- Closes the rounded rear of a driverless stacker's low body and takes the knocks of its bumper. 300 a year, for dry indoor use.
- Heights are from the floor, lengths back from the bulkhead's mast-side face.
- Deck: 12 mm steel plate, top at 356. Its edge is 880 wide, with 85 mm corner radii and a 1,595 mm nose radius that reaches back to 470.
- Side panels: 5 mm steel, outer faces 890 apart, ending at 300.
- A scanner 60 wide looks out on the centre line, from 99 to 187 high. It needs 6 mm free at each side and above, and has a 5 mm plate under it and another over that gap.
- A bumper carrier 32 high runs round the outside from height 30. The bumper's cable must come in.
- Steering gear teeth at 308 to 338 are greased from outside. A removable cover hides everything above 212.
- Keep 25 mm of floor clearance.

The deck's edge sets the curve, so this is a strip wrapped round it. I use 5 mm S235, which brings the outside flush with the side panels and welds to them and to the deck. It is laser-cut, rolled to a 1,600 mm nose and 90 mm corners, then drilled. An 8 mm straight between the two radii lets the rolls change over.

The strip is 328 mm high, from 28 mm above the floor to the deck's top. The scanner's window is 72 × 104 mm: 6 mm free on each side, and height for the two plates that are welded in as sill and visor. A second window, about 307 × 100 mm, opens from height 228 to the gear's teeth. It lies wholly behind the cover, so it needs no lid.

Six M4 threads at height 46 hold the carrier, four on the nose and one on each side. An 8 mm hole at the same height lets the bumper's cable in, and an M5 thread inside takes a cable clip.

The part in CadQuery (millimetres):

```python
"""Skirt."""

import math
import cadquery as cq

SIDES = (-1, 1)


def sin(angle):
    return math.sin(math.radians(angle))


def cos(angle):
    return math.cos(math.radians(angle))


def polar(radius, angle, x=0, y=0):
    return x + radius * cos(angle), y + radius * sin(angle)


HALF_W, SHELL_T, SKIRT_Z = 445, 5, 28
NOSE_X, NOSE_R, CORNER_R = -475, 1600, 90
ROLL_FLAT = 8  # straight between the nose's and the corner's radius
ARC_X = NOSE_X + NOSE_R
NOSE_ANGLE = math.degrees(math.asin((HALF_W - CORNER_R) / math.hypot(NOSE_R - CORNER_R, ROLL_FLAT)) - math.atan2(ROLL_FLAT, NOSE_R - CORNER_R))
CORNER_X = ARC_X - (NOSE_R - CORNER_R) * cos(NOSE_ANGLE) + ROLL_FLAT * sin(NOSE_ANGLE)
PANEL_L = 300
DECK_Z, DECK_T = 344, 12
DECK_TOP = DECK_Z + DECK_T
NOSE_WINDOW_ANGLE, NOSE_WINDOW_Z, NOSE_WINDOW_H = 5.5, 228, 100  # behind the cover, for the steering gear's grease and the scanner's screws
NOSE_CLIP_ANGLE, NOSE_CLIP_Z = -7, 250
CARRIER_SCREW_Z, CARRIER_NOSE_SCREWS, CARRIER_SIDE_SCREWS = 46, (-11, -3, 3, 11), (-320, -170, -30)
EDGE_LEAD_ANGLE, EDGE_LEAD_HOLE = -7, 8
SCANNER_Z = 99
SCANNER_W = 60
SCANNER_H = 88
SCANNER_GAP = 6


def body_plan(grow, end_x):
    """The body's plan from its nose to end_x, grown outward from the skirt's face."""
    half_w = HALF_W + grow
    nose_end = polar(NOSE_R + grow, 180 - NOSE_ANGLE, ARC_X)
    corner_start = polar(CORNER_R + grow, 180 - NOSE_ANGLE, CORNER_X, HALF_W - CORNER_R)
    corner_mid = polar(CORNER_R + grow, (270 - NOSE_ANGLE) / 2, CORNER_X, HALF_W - CORNER_R)
    return (
        cq.Workplane("XY", origin=(0, 0, SKIRT_Z))
        .moveTo(end_x, -half_w)
        .lineTo(CORNER_X, -half_w)
        .threePointArc((corner_mid[0], -corner_mid[1]), (corner_start[0], -corner_start[1]))
        .lineTo(nose_end[0], -nose_end[1])
        .threePointArc((NOSE_X - grow, 0), nose_end)
        .lineTo(*corner_start)
        .threePointArc(corner_mid, (CORNER_X, half_w))
        .lineTo(end_x, half_w)
        .close()
    )


def nose_hole(d, angle, z):
    """A cutter through the skirt's curved nose, square to its face."""
    plane = cq.Plane(
        origin=(*polar(NOSE_R, 180 - angle, ARC_X), z),
        xDir=(0, 0, 1),
        normal=(-cos(angle), sin(angle), 0),
    )
    return cq.Workplane(plane).workplane(offset=1).circle(d / 2).extrude(-(SHELL_T + 2))


window_w, window_z = SCANNER_W + 2 * SCANNER_GAP, (SCANNER_Z - SHELL_T, SCANNER_Z + SCANNER_H + SCANNER_GAP + SHELL_T)

skirt = body_plan(0, -PANEL_L).extrude(DECK_TOP - SKIRT_Z).cut(body_plan(-SHELL_T, 0).extrude(DECK_TOP - SKIRT_Z))

scanner_window = (
    cq.Workplane("XY", origin=(NOSE_X + SHELL_T / 2, 0, window_z[0]))
    .rect(3 * SHELL_T, window_w)
    .extrude(window_z[1] - window_z[0])
)
nose_window = (
    cq.Workplane("XY", origin=(0, 0, NOSE_WINDOW_Z))
    .polyline([(ARC_X, 0)] + [polar(NOSE_R + 20, 180 + s * NOSE_WINDOW_ANGLE, ARC_X) for s in SIDES])
    .close()
    .extrude(NOSE_WINDOW_H)
)
skirt = skirt.cut(scanner_window).cut(nose_window)

skirt = skirt.cut(nose_hole(5, NOSE_CLIP_ANGLE, NOSE_CLIP_Z))
for angle in CARRIER_NOSE_SCREWS:
    skirt = skirt.cut(nose_hole(4, angle, CARRIER_SCREW_Z))
side_screws = (
    cq.Workplane("XZ", origin=(CARRIER_SIDE_SCREWS[0], 0, CARRIER_SCREW_Z))
    .circle(4 / 2)
    .extrude(HALF_W + 1, both=True)
)
skirt = skirt.cut(side_screws)
skirt = skirt.cut(nose_hole(EDGE_LEAD_HOLE, EDGE_LEAD_ANGLE, CARRIER_SCREW_Z))

result = skirt
```
